This door closes the belly of a walking toy and carries its AA cells; 200,000 are needed a year. Measured back from the opening's front edge, the opening is 65.9 mm long and 30 mm wide, and narrows from 53.6 mm on to 10 mm at the rear. The outside continues the curved belly, whose wall is 1.5 mm thick and can be gripped from inside at the front edge. Two cells, 14.5 mm in diameter, lie lengthwise with their axes 7.3 mm either side of the middle; with a third above them they weigh 69 g. The end of a pull ribbon, 0.12 mm thick, runs under the two. A trapped M2 nut sits on the centreline at 61.6 mm, above a flat seat 3.4 mm below the cell axes. The end walls of the cell bay, at 1.8 and 57 mm, stop the door from going in too far. The front one has a notch in the middle for a hook, 7.6 mm wide and open from below up to 5 mm below the cell axes. It may open only with a tool, and its screw must stay with it.

Only one screw is needed if the front edge hooks in. A tongue 6.4 mm wide and 1.7 mm thick reaches 2.4 mm past the opening's edge, over the belly wall, and a stem and a small buttress tie it to the door.

ABS matches the body and moulds well as a 1.5 mm curved shell, drawn downward. The outline is 0.2 mm smaller than the opening all round. Two ribs, 42 mm long and 0.9 mm thick, stand under the lower cells' axes and stop 0.15 mm short of the largest cell, which leaves 0.03 mm beside the ribbon, so they carry the cells without jamming the door.

At the rear a 6.4 mm boss ends 0.2 mm below the nut's seat. The screw's head bears on a 1.3 mm floor inside a 4.3 mm well. Above that floor is a 4.7 mm recess for a retaining washer, which grips the thread and keeps the loosened screw in the door.

The part in FreeCAD (millimetres):

```python
"""Battery door, in the toy's side view: X forward, Y up, Z to the toy's right.

The opening's front edge is at x = -7.4, the lower cells' axes are at y = 31, and the middle, here called the seam, is at z = 0.
"""

import math
import FreeCAD as App
import Part
from FreeCAD import Vector

WALL = 1.5
LEAN = math.tan(math.radians(1.5))  # draft of the skins
DRAFT = math.tan(math.radians(0.6))  # draft of ribs and bosses
PLAY = 0.2
BARREL = (-36, 50.5, 0, 51, 30, 30, -2, 2.3)
CHEST = (-13.5, 51, 0, 37.5, 28, 27, 8, 2.6)
BELLY = (-39, 34, 0, 35.5, 17.5, 18, 0, 2.6)
SHOULDER = (4, 47, 10, 16, 17, 14, 0, 2)
HAUNCH = (-63, 42, 9, 15.5, 19, 15.5, 0, 2)
BAY_X = (-64.4, -9.2)
CELL_PITCH = 14.6
CELL_Y = 31
DOOR_OUTLINE = [(-7.4, 15, 4.5), (-61, 15, 3), (-73.3, 5, 3)]
DOOR_SCREW_X = -69
DOOR_SEAT_Y = 27.6
DOOR_FLOOR, DOOR_WASHER, TONGUE = 1.3, (4.5, 0.5), (2.4, 1.7, 3.2)  # under the screw's head; the washer; length, thickness and half width
DOOR_HEAD_Y = DOOR_SEAT_Y - DOOR_WASHER[1] - DOOR_FLOOR


def egg(lump):
    cx, cy, out, rx, ry, rz, tilt, n = lump
    cos, sin = math.cos(math.radians(tilt)), math.sin(math.radians(tilt))

    def clay(x, y, z):
        u, v, w = abs((x - cx) * cos + (y - cy) * sin) / rx + 1e-9, abs((y - cy) * cos - (x - cx) * sin) / ry, max(z - out, 0) / rz
        k = (u**n + v**n + w**n) ** (1 / n)
        return (k - 1) / math.hypot((u / k) ** (n - 1) / rx, (v / k) ** (n - 1) / ry, (w / k) ** (n - 1) / rz)
    return clay


def blend(a, b, width):
    return min(a, b) - max(width - abs(a - b), 0) ** 2 / (4 * width)


def drafted(clay):
    return lambda *p: clay(*p) + LEAN * p[2]


barrel, chest, belly, shoulder, haunch = map(egg, (BARREL, CHEST, BELLY, SHOULDER, HAUNCH))


@drafted
def torso(*p):
    return blend(blend(blend(barrel(*p), chest(*p), 5), belly(*p), 6), min(shoulder(*p), haunch(*p)), 4)


def crossing(outside, step=1.0):
    """The first t above 0 at which outside(t) turns positive."""
    low = 0.0
    while outside(low + step) < 0:
        low += step
    for _ in range(13):
        step /= 2
        low += step * (outside(low + step) < 0)
    return low


def reach(clay, start, way, depth=0.0):
    """Where a ray from inside comes to depth under the skin; both sides of the seam are alike."""
    start, way = Vector(*start), Vector(*way).normalize()
    (x, y, z), (u, v, w) = start, way
    return start + way * crossing(lambda t: clay(x + u * t, y + v * t, abs(z + w * t)) + depth, 3.0)


def patch(clay, depth, xs, y, spread, way=1):
    """A sector of a clay shape about the line y on the seam, upward or downward (way), across both halves."""
    wires = []
    for k in range(13):
        x = xs[0] + (xs[1] - xs[0]) * k / 12
        rim = [reach(clay, (x, y, 0), (0, way * math.cos(a), math.sin(a)), depth) for a in (math.radians(spread * (i / 8 - 1)) for i in range(17))]
        curve = Part.BSplineCurve()
        curve.interpolate(Points=rim, Parameters=[float(i) for i in range(17)])
        middle = Vector(x, y, 0)
        wires.append(Part.Wire([curve.toShape(), Part.makeLine(rim[-1], middle), Part.makeLine(middle, rim[0])]))
    return Part.makeLoft(wires, True, False, False, 8)


def outline(corners, y, grow=0.0):
    """A wire at the level y through convex corners x, z, radius, with its sides moved out by grow."""
    points = [Vector(c[0], y, c[1]) for c in corners]
    arcs = []
    for k, corner in enumerate(corners):
        a, b = (points[k] - points[k - 1]).normalize(), (points[(k + 1) % len(points)] - points[k]).normalize()
        inward = (b - a) * (1 / a.cross(b).Length)
        tip = points[k] - inward * grow
        r = corner[2] + grow
        run = r * math.tan(a.getAngle(b) / 2)
        arcs.append((tip - a * run, tip + inward * r - Vector(inward).normalize() * r, tip + b * run))
    edges = []
    for arc, after in zip(arcs, arcs[1:] + arcs[:1]):
        edges += [Part.Arc(*arc).toShape(), Part.makeLine(arc[2], after[0])]
    return Part.Wire(edges)


def prism(x0, x1, z0, z1, top, bottom):
    """An oblong in plan at the top, and wider by the draft toward the bottom."""
    wider = DRAFT * (top - bottom)
    return Part.makeWedge(x0 - wider, bottom, z0 - wider, z0, x0, x1 + wider, top, z1 + wider, z1, x1)


def upright(half, y0, y1, grow=0.0):
    """A prism along Y on an outline given in plan, as the x, z and radius of its right half's corners."""
    corners = half + [(x, -z, r) for x, z, r in half[::-1]]
    return Part.Face(outline(corners, y0, grow)).extrude(Vector(0, y1 - y0, 0))


def belly_patch(depth):
    return patch(torso, depth, (-78 - depth / 2, -3 + depth / 2), 46 + depth, 58 + 2 * depth, -1)


def along_y(x, y0, y1, d, draft=0.0):
    """Round on the seam at x, d across at y0, and wider by the draft toward y1."""
    tall, base, way = abs(y1 - y0), Vector(x, y0, 0), Vector(0, y1 - y0, 0)
    if draft:
        return Part.makeCone(d / 2, d / 2 + draft * tall, tall, base, way)
    return Part.makeCylinder(d / 2, tall, base, way)


def door_ledge():
    """The level at which the door's tongue lies on the body's wall."""
    return reach(torso, (DOOR_OUTLINE[0][0] + TONGUE[0], 40, TONGUE[2]), (0, -1, 0), WALL).y + 0.05


front, ledge, (long, thick, half), (washer, seat) = DOOR_OUTLINE[0][0], door_ledge(), TONGUE, DOOR_WASHER
bay = sum(BAY_X) / 2

fittings = [prism(bay - 21, bay + 21, z - 0.45, z + 0.45, CELL_Y - CELL_PITCH / 2 - PLAY / 2, 14) for z in (-CELL_PITCH / 2, CELL_PITCH / 2)]  # carry the lower cells
fittings.append(along_y(DOOR_SCREW_X, DOOR_SEAT_Y - PLAY, 18, 6.4, DRAFT))
fittings += [prism(front - back, front - fore, -z, z, ledge + thick + rise, 18) for back, fore, z, rise in ((1.5, PLAY, half + 0.3, 0.1), (6, 1, 0.6, -0.2))]  # the tongue's stem and its buttress
fittings = fittings[0].multiFuse(fittings[1:]).removeSplitter()
fittings = fittings.common(belly_patch(WALL / 2))

door = belly_patch(0).common(upright(DOOR_OUTLINE, 10, 40, -PLAY))
door = door.cut(belly_patch(WALL))
door = door.fuse(fittings).removeSplitter()
door = door.fuse(Part.makeBox(long + 0.8, thick, 2 * half, Vector(front - 0.8, ledge, -half))).removeSplitter()  # the tongue
for hole in (along_y(DOOR_SCREW_X, DOOR_HEAD_Y, 16, 4.3, DRAFT), along_y(DOOR_SCREW_X, 20, 30, 2.2), along_y(DOOR_SCREW_X, DOOR_SEAT_Y - seat, 30, washer + PLAY)):
    door = door.cut(hole)

result = door.removeSplitter()
Part.show(result)
```
